On the back of a clock movement a steel ratchet sits loose on a winding square. Something must keep it there when the key is pulled off askew, say with 5 N.

Datum: the winding axis and the back plate's outer face. The ratchet is 15 mm across and lies from 0.1 to 1.6 mm above the plate. The 3 mm square has its corners turned to 3.8 mm and ends 10.5 mm above the plate; the key needs the last 6 mm. The plate is 2.5 mm thick brass and ends 17 mm from the axis on the side where you may fix. A gong passes 4.8 mm above the plate. On one side a pawl's hub comes within 4.9 mm of the line from the axis to that edge.

600 a year, two to a clock.

The piece has to reach over the ratchet from one side, so it is a small bridge with a foot. I mill it from brass bar on both sides, 9.5 mm wide, which clears the pawl's hub.

The strap is 2 mm thick. Its underside is 1.7 mm above the plate and leaves the ratchet 0.1 mm of play. A 4.5 mm hole lets the square through, and 6.8 mm of square remains for the key. The undercut ends 8.2 mm from the axis, 0.7 mm outside the ratchet's teeth.

The foot is 1.8 mm thick and takes one M2 screw 14 mm from the axis. Beyond 11 mm the top is cut away, so the screw's head stays under the gong. The foot is weakest at its screw hole, where 5 N x 14 mm = 70 N mm gives about 18 MPa.

The part in FreeCAD (millimetres):

```python
"""Ratchet cock."""

import FreeCAD as App
import Part
from FreeCAD import Vector

CLEAR = {1.6: 1.7, 2: 2.2, 3: 3.2}
PLATE_W = 70
AT_STRIKE_BARREL = (18, 53)
COCK_W = 9.5
COCK_L = PLATE_W / 2 - AT_STRIKE_BARREL[0]
COCK_FOOT, COCK_STEP, COCK_H, COCK_SCREW, STRAP_HOLE, STRAP_L, UNDERCUT = 1.8, 1.7, 3.7, 14, 4.5, 11, 8.2

undercut = Part.makeBox(COCK_L, 2 * COCK_W, COCK_STEP, Vector(UNDERCUT - COCK_L, -COCK_W, 0))
above_foot = Part.makeBox(COCK_L, 2 * COCK_W, COCK_H, Vector(STRAP_L, -COCK_W, COCK_FOOT))

a = Vector(0, -COCK_W / 2, 0)
b = Vector(COCK_L, -COCK_W / 2, 0)
c = Vector(COCK_L, COCK_W / 2, 0)
d = Vector(0, COCK_W / 2, 0)
outline = Part.Wire([
    Part.LineSegment(a, b).toShape(),
    Part.LineSegment(b, c).toShape(),
    Part.LineSegment(c, d).toShape(),
    Part.Arc(d, Vector(-COCK_W / 2, 0, 0), a).toShape(),
])

strap_hole = Part.makeCylinder(STRAP_HOLE / 2, COCK_H)
screw_hole = Part.makeCylinder(CLEAR[2] / 2, COCK_H, Vector(COCK_SCREW, 0, 0))

cock = Part.Face(outline).extrude(Vector(0, 0, COCK_H))
for tool in (strap_hole, screw_hole, undercut, above_foot):
    cock = cock.cut(tool)

result = cock.removeSplitter()
Part.show(result)
```
